In a tunable vacuum capacitor, this part slides unlubricated on a fixed alumina pin and keeps moving electrodes centred in 0.33 mm gaps, for 1 million strokes of 16 mm. Heights are from the fixed hub around the pin, with the moving set at its lowest: the 7.97 mm pin ends at 37 mm with a 0.5 mm chamfer, and its first 7 mm must stay bare to insulate; the electrodes' plate, of 14 mm bore, spans 9.9 to 17.9 mm, and their tips hang 8.5 mm below the hub's face; a lead screw's head, 10.96 x 3 mm, has its top at 41 mm, where the part must also end, to stop against copper at 57 mm. Air above the plate pushes it down against the screw's pull of 400 N, or 750 N at stall; inside is vacuum, assembly reaches 860 °C, and we need 2,000 a year.

Dry sliding on alumina and a vacuum furnace point to phosphor bronze, turned: it has no zinc to evaporate at 860 °C. The 8 mm bore leaves 0.03 mm of play. With the set raised 16 mm, 13.2 mm of pin is still guided. Half the play lets the lower end of that length shift 0.015 mm. The tips hang 15.8 mm below it, so tilt adds 0.03/13.2 × 15.8 = 0.036 mm. Together that is 0.051 mm, under a sixth of the gap.

The length, 34 mm, runs from the end of the bare pin to the top of the screw's head. A 17 mm flange lies under the plate, so the air's push presses that joint together instead of shearing its braze.

The screw's head closes the sleeve in an 11 mm seat, 3 mm deep. At stall the braze there carries 750/(π × 11 × 2.7) = 8 MPa. The rim round the seat is the upper stop. Even with all 750 N on its 46 mm², it presses the copper at only 16 MPa.

CAD program (build123d, mm):

```python
"""Guide sleeve. z = 0 is its lower end, 7 mm above the fixed hub with the moving set at its lowest."""

from build123d import *

TOOL_R = 0.25  # inside corners of turned pieces
BREAK = 0.3  # edges that clear those corners
CLOSE_PLAY = 0.02
PIN_D = 8
SLEEVE_D, SLEEVE_H, SLEEVE_FLANGE_D, SLEEVE_FLANGE_H, SLEEVE_EDGE_R = 14, 34, 17, 2.9, 1
SCREW_HEAD_D = 11
SCREW_HEAD_H = 3
UP = (Align.CENTER, Align.CENTER, Align.MIN)


def disc(d, z0, z1, mode=Mode.ADD):
    """Adds a round section on the axis."""
    with Locations((0, 0, z0)):
        Cylinder(d / 2, z1 - z0, align=UP, mode=mode)


def bore(d, z0, z1):
    disc(d, z0, z1, Mode.SUBTRACT)


def rims(piece, *places):
    """The circular edges at the given (diameter, height) places."""
    circles = piece.edges().filter_by(GeomType.CIRCLE)
    return [e for e in circles for d, z in places if abs(2 * e.radius - d) + abs(e.arc_center.Z - z) < 1e-4]


body_d, seat_z = SLEEVE_D - CLOSE_PLAY, SLEEVE_H - SCREW_HEAD_H
with BuildPart() as sleeve:
    disc(body_d, 0, SLEEVE_H)
    disc(SLEEVE_FLANGE_D, 0, SLEEVE_FLANGE_H)
    bore(PIN_D, 0, SLEEVE_H)
    bore(SCREW_HEAD_D, seat_z, SLEEVE_H)
    fillet(rims(sleeve, (SLEEVE_FLANGE_D, 0)), SLEEVE_EDGE_R)
    fillet(rims(sleeve, (body_d, SLEEVE_FLANGE_H), (SCREW_HEAD_D, seat_z)), TOOL_R)
    chamfer(rims(sleeve, (body_d, SLEEVE_H), (PIN_D, 0)), BREAK)

result = sleeve.part
```
